Please design the fixed plate that a holding brake's friction disc is pressed against. Datum is the disc's rear face, distances rearward.

The disc rubs between 37 and 46 mm radius. Its 38 mm collar stands 1.7 mm proud and turns. Three spacers, 7 mm outside, end flush with the datum on 50.5 mm radius at 30°, 150° and 270°; M4 screws with heads 2.2 mm high pass through them. A fixed wall lies at 6.95 mm.

The surrounding bay is 56 mm in radius. Bosses 9.4 mm wide reach in to 48 mm at 0°, 50°, 130°, 180°, 230° and 310°, and leads pass at 90°.

Springs push with 708 N, and the plate takes half of the brake's 17.7 N m. The air gap is only 0.2 mm, so flatness matters. Dry. 10,000 a year.

A flat steel plate is enough. Its thickness is bounded by the wall: 6.95 less 2.2 for the heads leaves 4.75 mm, and 3.8 mm keeps 0.95 mm clear.

The bore is 66 mm. It passes the collar easily and still backs the whole rubbing ring, which starts at 74 mm diameter. The outside goes to 54.5 mm radius to reach the spacers, with 10.6 mm scallops for bosses and leads.

Outline and bore are blanked from S235 in one die. The three 4.5 mm screw holes have only 1.75 mm of steel outside them, less than half the thickness, so punching would bulge the rim; they are drilled in a jig. Both faces are then ground, because any bow would eat into the 0.2 mm gap.

The model, in CadQuery:

```python
"""Brake end plate."""

import math
import cadquery as cq

CLEAR = {2: 2.4, 2.5: 2.9, 3: 3.4, 4: 4.5, 6: 6.6}


def polar(radius, angle):
    return radius * math.cos(math.radians(angle)), radius * math.sin(math.radians(angle))


def circle_of(radius, angles):
    return [polar(radius, angle) for angle in angles]


BAY_PILOT_D = 96
BRACKET_ANGLES = (0, 180)
COVER_ANGLES = (50, 130, 230, 310)
CORE_R = 54.5
SCALLOP_W, SCALLOP_ANGLES, CORE_PLAY = 10.6, (*BRACKET_ANGLES, *COVER_ANGLES, 90), 0.2  # round the housing's bosses, and for the leads
END_PLATE_T = 3.8
PLATE_BORE = 66
BRAKE_SCREW_R, SPACER_ANGLES = 50.5, (30, 150, 270)
SPACER_HOLES = circle_of(BRAKE_SCREW_R, SPACER_ANGLES)


def brake_outline(thickness):
    """Field core, armature and end plate fill the housing between its bosses; the scallops' floors lie in the pilot."""
    floor_r = (BAY_PILOT_D - CORE_PLAY) / 2
    half_w = SCALLOP_W / 2
    corner_x = math.sqrt(floor_r**2 - half_w**2)
    scallop = (
        cq.Workplane("XY")
        .moveTo(corner_x, -half_w)
        .lineTo(CORE_R + 10, -half_w)
        .lineTo(CORE_R + 10, half_w)
        .lineTo(corner_x, half_w)
        .threePointArc((floor_r, 0), (corner_x, -half_w))
        .close()
        .extrude(thickness)
    )
    outline = cq.Workplane("XY").circle(CORE_R).extrude(thickness)
    for angle in SCALLOP_ANGLES:
        outline = outline.cut(scallop.rotate((0, 0, 0), (0, 0, 1), angle))
    return outline.edges("|Z").fillet(2)


def end_plate_blank():
    return (
        brake_outline(END_PLATE_T)
        .faces(">Z")
        .workplane(origin=(0, 0, 0))
        .hole(PLATE_BORE)
    )


plate = (
    end_plate_blank()
    .faces(">Z")
    .workplane(origin=(0, 0, 0))
    .pushPoints(SPACER_HOLES)
    .hole(CLEAR[4])
)

result = plate
```
